- Covers the vertical drive on a screwdriving head, so that leads and hands do not brush against it. It rides with the head.
- Datum: front face, centre line and lower end of the drive's base plate.
- Base plate: 123.6 mm wide, 12 mm thick, 356 mm high, with M4 threads in both side edges, 6 mm behind its face, at 30, 185 and 340 mm.
- Two ribs come forward from the carriage inside, 12 mm wide and 50 mm apart. They sweep heights from 40 to 220 mm. Rubber stops, 5 mm thick, end the travel there and give when they are hit.
- Inside, the furthest part forward is the motor's plate, at 48 mm. The motor above it ends at 495 mm. Behind the path of the right-hand rib, the drive's nut rises to 11 mm below a fixed bearing block, whose underside is at 295 mm.
- A tool plate moves up and down in front, its back 65 mm from the datum face. Its top edge moves between 147 and 247 mm.
- Leads and air tubes hang against the outside and rub as the head moves.
- Two M3 screws go into the front from outside, 112 mm apart and 444 mm up.
- 200 a year.

Leads and tubes would wear paint off, so I leave it bare: 304 stainless sheet, 1.2 mm, cut by laser and bent twice into a channel 126 mm wide, 73 mm deep and 460 mm high.

The front has to lie between the motor's plate at 48 mm and the tool plate at 65 mm. I put its outer face at 61 mm. That leaves 4 mm to the moving plate and nearly 12 mm inside.

Two slots, 14 mm wide, pass the ribs with 1 mm each side. They run from 34 to 226 mm, 6 mm past the ribs at each end. Their 4 mm corners take 1.4 mm of that, which leaves 4.6 mm for a rubber stop to give. With 2 mm past the ribs only 0.6 mm would be left, and the ribs would strike the sheet.

Where a slot is open above the tool plate, a finger can go in and be crushed between the nut and the bearing block, so the slots run no higher than the ribs need. Even so, 79 mm of them stand open when the plate is at its lowest. I therefore ask the tool plate's designer for a 1.2 mm sheet on its back, 80 mm wide and reaching 85 mm above its top edge. It keeps the slots covered, with 6 mm to spare at their upper end, and clears the front by 2.8 mm. It has to be fixed above the ribs, with no screw heads standing out behind it. The head must not run without this sheet.

The sides lap the base plate, with three M4 screws in each. The top is open and ends 35 mm below the top of the motor. Two holes for M3 clinch nuts are cut near the top of the front. 304 is too hard for plain steel clinch nuts, so these must be the hardened stainless kind made for stainless sheet.

The part in OpenSCAD (millimetres):

```openscad
// Z cover. The origin is on the base plate's front face and centre line, 140 mm above its lower end; y points to the back.

$fn = 96;
eps = 0.01;

SIDES = [-1, 1];
CLEARANCE_M4 = 4.5;
CLINCH_HOLE_M3 = 4.2;

T = 1.2;
THIN_PLATE = 12;
Z_COVER_W = 126;
Z_COVER_Y = -61;
Z_COVER_TOP = 320;
Z_SLOT_X = 25;
Z_SLOT_W = 14;
Z_SLOT_Z = [-106, 86];  // 6 past the ribs at each end, as the rubber stops give
Z_SLOT_R = 4;
Z_BASE_X = Z_COVER_W / 2 - T;
Z_BASE_Z = -140;
Z_COVER_SCREWS_Z = [-110, 45, 200];
Z_COVER_TOP_SCREWS_X = 56;
Z_COVER_TOP_SCREWS_Z = Z_COVER_TOP - 16;

// A rectangle from front to back with its two front corners rounded.
module front_rounded(half, front, back, r) {
    hull() {
        for (s = SIDES)
            translate([s * (half - r), front + r]) circle(r);
        translate([-half, back - 1]) square([2 * half, 1]);
    }
}

// Sheet with a bend of one thickness' radius at each corner.
module folded() {
    translate([0, 0, Z_BASE_Z])
        linear_extrude(Z_COVER_TOP - Z_BASE_Z)
            difference() {
                front_rounded(Z_COVER_W / 2, Z_COVER_Y, THIN_PLATE, 2 * T);
                front_rounded(Z_BASE_X, Z_COVER_Y + T, THIN_PLATE + eps, T);
            }
}

module slot() {
    translate([0, Z_COVER_Y + T + eps, 0])
        rotate([90, 0, 0])
            linear_extrude(T + 2 * eps)
                offset(r = Z_SLOT_R)
                    translate([-Z_SLOT_W / 2 + Z_SLOT_R, Z_SLOT_Z[0] + Z_SLOT_R])
                        square([Z_SLOT_W - 2 * Z_SLOT_R, Z_SLOT_Z[1] - Z_SLOT_Z[0] - 2 * Z_SLOT_R]);
}

difference() {
    folded();

    for (s = SIDES) {
        translate([s * Z_SLOT_X, 0, 0]) slot();

        // Screws into the base plate's edges
        for (z = Z_COVER_SCREWS_Z)
            translate([s * (Z_BASE_X - eps), THIN_PLATE / 2, z])
                rotate([0, s * 90, 0])
                    cylinder(d = CLEARANCE_M4, h = T + 2 * eps);

        // Clinch holes for the top screws
        translate([s * Z_COVER_TOP_SCREWS_X, Z_COVER_Y + T + eps, Z_COVER_TOP_SCREWS_Z])
            rotate([90, 0, 0])
                cylinder(d = CLINCH_HOLE_M3, h = T + 2 * eps);
    }
}
```
